Five identical floor areas of a work platform need a covering: two on the main deck and three on its walkways. Each area is 1675 x 820 mm, and adjoining coverings meet edge to edge. Below are 50 mm wide steel tubes, and a thin rib midway in one wide field, all with their tops level and running along the 1675 mm side. The widest clear gap between two of these bearers is 345 mm.

A person may stand anywhere: take 1500 N on a square of 200 x 200 mm. The hall is chilled and hosed down every day, and nothing may collect under the floor. Mass matters, because the platform is brought in by hand tools and a small truck. The year's need is five.

The covering works as a plate across a 345 mm gap, held along both edges by the tubes. The worst place for the load is not the middle: with 1500 N spread over 200 mm and centred 130 mm from one tube, the moment at that edge is 63.1 N m.

In 3.04 mm sheet, a strip only as wide as the load has a section modulus of 200 x 3.04² / 6 = 308 mm³. That gives 205 MPa, just below the yield of 304, about 210 MPa, and the neighbouring sheet helps. Sheet of half the thickness would see four times the stress. Plate of 6.35 mm would add 36 kg to each panel's 33 kg.

So it is a flat laser-cut rectangle, 1675 x 820 mm, without holes. It is welded to the tubes from below, which leaves no screw heads or holes in the floor. The butt joints to its neighbours still have to be sealed. The sheet is smooth, so grip underfoot must come from a later surface treatment.

The model, in CadQuery:

```python
"""Deck panel."""

import cadquery as cq

SHEET = 3.04
TUBE_50 = (50, 50, 2.5)
HALF_50 = TUBE_50[0] / 2
FIELD = 1650
WALK_W = 820  # width of a walkway, and of the panel
DECK_PANEL_L = FIELD + HALF_50

result = cq.Workplane("XY").rect(DECK_PANEL_L, WALK_W).extrude(SHEET)
```
